On top of each brush holder in a DC motor, a cap retains the brush's spring and passes current to its copper pigtail; with four holders a motor, 4,000 caps are needed a year. From the middle of the brush guide, which is 10.05 x 20.08 mm, the holder has M4 threads 10.5 mm to either side across the short way, and its top is 30 mm wide in that direction; the 2 mm pigtail rises through the middle and is soldered, and a ring terminal 8 mm wide lies under one screw. The spring pushes with 6 N, the current is 10 A continuously and 40 A at peak, and the cap must come off to change the brush.

The cap is a small beam and a conductor, and it has to take solder. Brass does all three, and a flat plate of 1.5 mm needs only laser cutting and tumbling.

It measures 31 x 12 mm, with 4.5 mm holes 21 mm apart for the screws and a 2.1 mm hole for the pigtail. The plate's narrowest section is beside a screw hole: (12 - 4.5) x 1.5 = 11 mm², so 10 A is under 1 A/mm² and the peak under 4 A/mm².

The spring bends it with 6 x 21 / 4 = 32 N mm. Across the middle hole that is about 9 MPa, so the plate stays flat. Corners are rounded by 2 mm. With both screws out, cap, spring and brush leave the guide together.

The model, in CadQuery:

```python
"""Brush cap."""

import cadquery as cq

HOLDER_W = 30
HOLDER_SCREW_X = 10.5
BRUSH_CAP_T = 1.5
BRUSH_CAP_W = 12
PIGTAIL_D = 2
CLEAR = {2.5: 2.7, 4: 4.5, 5: 5.5}

cap = (
    cq.Workplane("XY")
    .box(HOLDER_W + 1, BRUSH_CAP_W, BRUSH_CAP_T, centered=(True, True, False))
    .edges("|Z")
    .fillet(2)
)
cap = cap.cut(cq.Workplane("XY").circle(PIGTAIL_D / 2 + 0.05).extrude(BRUSH_CAP_T))
cap = cap.cut(
    cq.Workplane("XY")
    .rarray(2 * HOLDER_SCREW_X, 1, 2, 1)
    .circle(CLEAR[4] / 2)
    .extrude(BRUSH_CAP_T)
)

result = cap
```
